A 7 inch touchscreen in the head of a delivery robot hangs from this part, which also carries a small circuit board behind it and the front cover of the head. Seen from the front and measured from the screen's centre, a beam above offers two M4 nuts at x ±94, 53 mm up; the screen, 165 x 100 mm, has four M3 posts 140 x 60 mm apart and its plugs at the back, 26 mm up within x ±45; the 110 x 44 mm board is centred 12 mm below the middle with M3 holes 4.5 mm from its edges, and the cover's screws, 3.5 mm, come through from behind at (±100, 36) and (±91, -12). Fingers press with up to 30 N, the head is 194 mm wide inside at 40 mm below the centre and 240 mm at 63 mm above, cables need tying at one side, and we make 1,500 a year.

Everything this part holds lies parallel to the screen, so it stays a flat sheet: 2 mm 5052 aluminium, laser cut, with no bends. Its outline widens from 185 mm below to 216 mm above, just enough to reach the cover's screws.

A 90 x 20 mm window lets the screen's plugs through. The sheet is weakest there, with 117 mm of width left beside window and screw holes. A press of 30 N at the screen's lower edge, 80 mm below, gives 30 × 80 / 78 = 31 MPa, which is low for this alloy.

Press-in M3 standoffs hold the board off the back, so nobody has to reach between board and sheet with a nut. Two slots at one side take a cable tie. The sheet is tumbled to take the sharp edges off for the cables.

CAD program (FreeCAD, mm):

```python
"""Screen bracket."""

import FreeCAD as App
import Part
from FreeCAD import Vector

SCREEN_Z = 1142
SCREEN = (165, 100)
SCREEN_POSTS = (140, 60)
FLANGE_Z = 1195
POD_BOSSES = [(s * x, z) for s in (-1, 1) for x, z in ((100, 1178), (91, 1130))]
BRACKET_SCREW_X = (-94, 94)
SOCKET_WINDOW = (90, 20)
SOCKET_WINDOW_Z = 1168
SCREEN_BRACKET_T, HEAD_BOARD, HEAD_BOARD_Z = 2, (110, 44), 1130
POWER_BOARD = (170, 96)
BOARD_RIM = 4.5
TIE_SLOT = (7, 3)
TIE_BRIDGE = 9
HEAD_TIE = (86, 1160)
CLEAR = {2: 2.4, 3: 3.4, 3.5: 4, 4: 4.5, 5: 5.5, 6: 6.6}
CLINCH = {3: (4.2, 6.3, 1.5), 4: (5.4, 7.9, 2), 6: (8.7, 11, 4)}  # hole in the sheet, body, height
SIDES = (-1, 1)


def grid(across, along):
    return [(i * across / 2, j * along / 2) for i in SIDES for j in SIDES]


def board_holes(size):
    middle = [(0, s * (size[1] / 2 - BOARD_RIM)) for s in SIDES] if size == POWER_BOARD else []
    return grid(size[0] - 2 * BOARD_RIM, size[1] - 2 * BOARD_RIM) + middle


def round_corners(piece, radius):
    upright = [e for e in piece.Edges if e.BoundBox.ZLength > 1]
    return piece.makeFillet(radius, upright)


def holes(piece, places, d, depth=30):
    """Through holes in the piece that is being built; tapped ones at their major diameter."""
    return piece.cut([Part.makeCylinder(d / 2, 2 * depth, Vector(x, y, -depth)) for x, y in places])


def tie_slots(piece, places):
    r = TIE_SLOT[1] / 2
    h = TIE_SLOT[0] / 2 - r
    slots = []
    for x, y in places:
        a, b = Vector(x + r, y - h, -5), Vector(x + r, y + h, -5)
        c, d = Vector(x - r, y + h, -5), Vector(x - r, y - h, -5)
        wire = Part.Wire([
            Part.LineSegment(a, b).toShape(),
            Part.Arc(b, Vector(x, y + h + r, -5), c).toShape(),
            Part.LineSegment(c, d).toShape(),
            Part.Arc(d, Vector(x, y - h - r, -5), a).toShape(),
        ])
        slots.append(Part.Face(wire).extrude(Vector(0, 0, 10)))
    return piece.cut(slots)


(x, z), top = POD_BOSSES[2], FLANGE_Z + 10 - SCREEN_Z
half = [(SCREEN[0] / 2 + 10, -40), (x + 8, z - SCREEN_Z), (x + 8, top)]
points = [Vector(u, v, 0) for u, v in half + [(-u, v) for u, v in half[::-1]]]
outline = Part.Face(Part.makePolygon(points + points[:1]))
bracket = round_corners(outline.extrude(Vector(0, 0, SCREEN_BRACKET_T)), 5)

window = Part.makeBox(
    SOCKET_WINDOW[0], SOCKET_WINDOW[1], SCREEN_BRACKET_T + 2,
    Vector(-SOCKET_WINDOW[0] / 2, SOCKET_WINDOW_Z - SCREEN_Z - SOCKET_WINDOW[1] / 2, -1),
)
bracket = bracket.cut(round_corners(window, 5))

bracket = holes(bracket, [(x, FLANGE_Z - SCREEN_Z) for x in BRACKET_SCREW_X], CLEAR[4])
bracket = holes(bracket, [(x, z - SCREEN_Z) for x, z in POD_BOSSES], CLEAR[3.5])
bracket = holes(bracket, grid(*SCREEN_POSTS), CLEAR[3])
bracket = holes(bracket, [(x, HEAD_BOARD_Z - SCREEN_Z + z) for x, z in board_holes(HEAD_BOARD)], CLINCH[3][0])
bracket = tie_slots(bracket, [(HEAD_TIE[0] + s * TIE_BRIDGE / 2, HEAD_TIE[1] - SCREEN_Z) for s in SIDES])

result = bracket
Part.show(result)
```
